An optical read head has to hang under the moving carriage of a positioning stage, facing a scale on the fixed track, and this part holds it there; it is light work, but any give shows up as position error. From the scale's surface and the carriage's underside, the head's mounting face must stand 9.1 mm back, with its two M2 screws 12 mm apart and 11 mm down, while two M3 screws come down through the carriage 20 mm apart and 13.1 mm back, in holes with enough play to set the head's gap. A guide rail runs 18.6 mm back, ball blocks stand 29 mm to either side of the middle, the base lies 24 mm down, and we need 250 a year.

A plain block is the stiffest thing that fits, and it mills quickly from aluminium bar: 30 mm long, 8 thick and 15.5 high. With its front face 9.1 mm from the scale, its back is 17.1 mm away, 1.5 mm clear of the rail. At 30 mm long it keeps 14 mm from the blocks on each side.

The M3 threads go in from the top, in the middle of the thickness, 6.5 mm deep with the drill reaching 8 mm. The M2 threads for the head run right through the 8 mm, 11 mm down. They pass 2 mm below the drilled depth of the M3 holes and lie 4 mm further in, so the holes never meet. The gap is set by the play in the carriage's holes, so the block needs no slots. It is tumbled and anodised black.

The part in FreeCAD (millimetres):

```python
"""Head bracket, the way up that it hangs.

The origin is the middle of the top face, which lies against the carriage's underside.
The scale is towards +Y, with its surface at Y = 13.1, and FROM_BACK drills from that side, the block's front face.
"""

import FreeCAD as App
import Part
from FreeCAD import Vector

PITCH = {2: 0.4, 3: 0.5, 4: 0.7, 6: 1}
THREAD_DEPTH = 6.5  # blind threads
BLOCK_H = 24
SEAT_Z = 13.5
CARRIAGE_Z = SEAT_Z + BLOCK_H
HEAD_BRACKET_Y = -37.5
HEAD_BRACKET_SCREWS = [(-10, HEAD_BRACKET_Y), (10, HEAD_BRACKET_Y)]
HEAD_BRACKET_L, HEAD_BRACKET_T, HEAD_BRACKET_H = 30, 8, 15.5
HEAD_SCREWS = [-6, 6]
HEAD_SCREW_Z = 26.5
DOWN = Vector(0, 0, -1)
FROM_BACK = Vector(0, -1, 0)


def at(points, z):
    return [Vector(x, y, z) for x, y in points]


def drilled(shape, places, d, depth, direction):
    return shape.cut([Part.makeCylinder(d / 2, depth, p, direction) for p in places])


def tapped(shape, places, m, depth=THREAD_DEPTH, direction=DOWN):
    shape = drilled(shape, places, m, depth, direction)
    return drilled(shape, places, m - PITCH[m], depth + 3 * PITCH[m], direction)


bracket = Part.makeBox(
    HEAD_BRACKET_L, HEAD_BRACKET_T, HEAD_BRACKET_H,
    Vector(-HEAD_BRACKET_L / 2, -HEAD_BRACKET_T / 2, -HEAD_BRACKET_H),
)
bracket = tapped(bracket, at([(x, 0) for x, _ in HEAD_BRACKET_SCREWS], 0), 3)
bracket = tapped(
    bracket,
    at([(x, HEAD_BRACKET_T / 2) for x in HEAD_SCREWS], HEAD_SCREW_Z - CARRIAGE_Z),
    2, HEAD_BRACKET_T, FROM_BACK,
)

result = bracket
Part.show(result)
```
